- Part of the friction joint on which a desk robot turns about its base. It passes the spring's push to a plastic washer and must turn with the spigot, so that the joint cannot work its screw loose.
- Spigot end: 6.94 mm across, with two flats 6 mm apart.
- Above: a plastic washer 21 mm across, on a boss with a 16 mm bore and an outside of 21.2 mm.
- Below: a coil spring, 9 mm mean diameter, pushing with 90 N.
- Torque to carry: about 0.17 N m, in both directions.
- Height available between plastic washer and spring: 1.5 mm.
- Never greased, not seen; 3,000 a year.

The spring pushes at 4.5 mm radius, but the boss only supports the washer from 8 mm outward. So this is a small plate in bending, not just a spacer. With 90 N on a lever of about 4.8 mm, a 1.5 mm plate sees roughly 40 MPa, which is little for steel, and it stays flat enough to press the plastic evenly.

It is 21 mm across, to cover the whole plastic washer without standing over the boss.

The hole is 7.2 mm with flats 6.2 mm apart, 0.2 mm over the spigot's flats. It slips on by hand and turns only slightly before the flats catch.

I use stainless steel, which needs no plating that could rub off on the plastic. It is laser-cut and then tumbled to take off the burr.

CAD program (build123d, mm):

```python
"""Base keyed washer."""

from collections import namedtuple
from build123d import *

Pivot = namedtuple("Pivot", "d length friction_d friction_bore key_d flats keyed_d thread screw spring cap_d cap_t root_r", defaults=(0, 0, 0))
Coil = namedtuple("Coil", "wire outer coils free fitted")
PIVOT_SPRING = Coil(1.4, 10.4, 2, 11.1, 7.7)  # axis 1: 90 N
KEYED_T = 1.5
KEY_PLAY = 0.2
PIVOT_1 = Pivot(16, 10, 27, 16.2, 7, 6, 21, 3, 6, PIVOT_SPRING, 12, 1)
CUT, KEEP = Mode.SUBTRACT, Mode.INTERSECT
pivot = PIVOT_1

with BuildPart() as part:
    with BuildSketch():
        Circle(pivot.keyed_d / 2)
    extrude(amount=KEYED_T)
    with BuildSketch():
        Circle((pivot.key_d + KEY_PLAY) / 2)
        Rectangle(pivot.keyed_d, pivot.flats + KEY_PLAY, mode=KEEP)
    extrude(amount=KEYED_T, mode=CUT)

result = part.part
```
